When a crew member presses an aircraft's hatch down, this piece must give way, then spring back under a fixed bridge and hold the hatch.

Datum: front end of the slot in the latch housing, at the underside of its floor.

- Slot 4.4 mm wide, 14 long, in a floor 1.2 thick. The floor's underside is flat to 31 aft.
- The sliding knob above the floor has a boss for a 2.2 mm tapping screw, 9 aft at rest. Knob and this piece move together, 4 mm forward, and the slot's ends stop them.
- The bridge is 2 mm thick, its front edge 20.5 aft and its underside 13 below the datum.
- A spring pushes aft with 2 N at rest and 4 N when open.
- Air lifts the hatch with 5 N. Closing should take well under 10 N at a friction of 0.3.
- Room: 10 mm wide, from 1 ahead to 27 aft; free for 24.5 below, where the wing spar crosses.
- Dry outdoor use, 5,000 a year.

The travel is 4 mm, so the toe reaches 3 mm under the bridge and clears it by 1 mm when open. Its top lies 0.4 mm below the bridge, so that it slips in.

The ramp under the toe stands 25 degrees from upright. With a friction of 0.3 the tangent of 25 + 16.7 degrees is 0.89, and 4 N of spring needs 4 x 0.89 / (1 - 0.3 x 0.89) = about 5 N to close.

That push acts on the toe, far behind the post, and would tilt the piece and jam it. Two shoulders therefore lengthen the face that bears under the floor to 22 mm, ending 2.5 mm beyond the toe's tip.

It is injection moulded in ASA. A post 4 x 10 mm slides in the slot and stands 1.5 mm high, so the screw clamps knob and hook together while the 1.2 mm floor stays free. The body is cored from below, which keeps its walls near 1.5 mm and lets the screw in.

The model, in FreeCAD:

```python
"""Latch hook. Y runs aft and Z up; the brief's datum lies at X 0, Y 46, Z 30."""

import math
import FreeCAD as App
import Part
from FreeCAD import Vector

DRAFT = 1
FIT = 0.1
CLEAR_D = 2.4
RAIL_Z = 19
PLY_T = 2
BRIDGE, BRIDGE_Y = (62, 14), 73.5
LATCH_TOP = 37.2
LATCH_DEEP = 7.2
LATCH_WALL = 1.2
LATCH_POST_Y, LATCH_POST_L, LATCH_POST_W, LATCH_CATCH, LATCH_PLAY, TOE_W, TOE_GAP = 55, 10, 4, 3, 0.15, 3.6, 0.4
LATCH_RAMP, SHOULDER_L, SHOULDER_X, SHOULDER_H = 25, 22, (2.3, 3.8), 6  # the ramp's angle from upright
SIDES = (1, -1)


def tan(degrees):
    return math.tan(math.radians(degrees))


def block(x0, x1, y0, y1, z0, z1):
    return Part.makeBox(x1 - x0, y1 - y0, z1 - z0, Vector(x0, y0, z0))


def oblong(x0, x1, y0, y1, z):
    return Part.makePolygon([Vector(x0, y0, z), Vector(x1, y0, z), Vector(x1, y1, z), Vector(x0, y1, z), Vector(x0, y0, z)])


def pocket(x0, x1, y0, y1, floor, mouth, draft=DRAFT):
    """The outline, true at its floor, widening toward its mouth."""
    by = abs(mouth - floor) * tan(draft)
    wide = oblong(x0 - by, x1 + by, y0 - by, y1 + by, mouth)
    return Part.makeLoft([wide, oblong(x0, x1, y0, y1, floor)], True, True)


LATCH_FLOOR = LATCH_TOP - LATCH_DEEP
HOOK_TOP = RAIL_Z - PLY_T - TOE_GAP
RAMP_RUN, TOE_LAND = LATCH_CATCH + 0.4, 0.6
HOOK_BOTTOM, HOOK_SEAT, HOOK_TIP = HOOK_TOP - TOE_LAND - RAMP_RUN / tan(LATCH_RAMP), LATCH_FLOOR - 0.6, BRIDGE_Y - BRIDGE[1] / 2 + LATCH_CATCH


def hook_core():
    return pocket(-2.4, 2.4, LATCH_POST_Y - LATCH_POST_L / 2 + 1.4, LATCH_POST_Y + LATCH_POST_L / 2 - 1.4, HOOK_SEAT, HOOK_BOTTOM - 1)


def hook_lead_in():
    foot = HOOK_TIP - RAMP_RUN
    points = [(foot, HOOK_BOTTOM - 1), (HOOK_TIP + 1, HOOK_BOTTOM - 1), (HOOK_TIP, HOOK_TOP - TOE_LAND), (foot, HOOK_BOTTOM)]
    outline = Part.makePolygon([Vector(-2.1, y, z) for y, z in points + points[:1]])
    return Part.Face(outline).extrude(Vector(4.2, 0, 0))


def hook_shoulders():
    """Two rails that bear under the housing's floor, over the toe and beyond it."""
    y0, top = LATCH_POST_Y - LATCH_POST_L / 2, LATCH_FLOOR - LATCH_PLAY
    return [pocket(*sorted(side * x for x in SHOULDER_X), y0 + LATCH_POST_L - 1, y0 + SHOULDER_L, top, top - SHOULDER_H, DRAFT / 2) for side in SIDES]


y0, y1 = LATCH_POST_Y - LATCH_POST_L / 2, LATCH_POST_Y + LATCH_POST_L / 2
hook = pocket(-SHOULDER_X[1] - FIT, SHOULDER_X[1] + FIT, y0, y1, LATCH_FLOOR - LATCH_PLAY, HOOK_BOTTOM)
hook = hook.multiFuse(hook_shoulders() + [
    block(-LATCH_POST_W / 2, LATCH_POST_W / 2, y0, y1, LATCH_FLOOR - LATCH_PLAY, LATCH_FLOOR + LATCH_WALL + LATCH_PLAY),
    pocket(-TOE_W / 2, TOE_W / 2, y1, HOOK_TIP, HOOK_TOP, HOOK_BOTTOM),
]).removeSplitter()
hook = hook.cut(hook_core()).cut(hook_lead_in())
hook = hook.cut(Part.makeCylinder(CLEAR_D / 2, 6, Vector(0, LATCH_POST_Y, LATCH_FLOOR - 3)))

result = hook.removeSplitter()
Part.show(result)
```
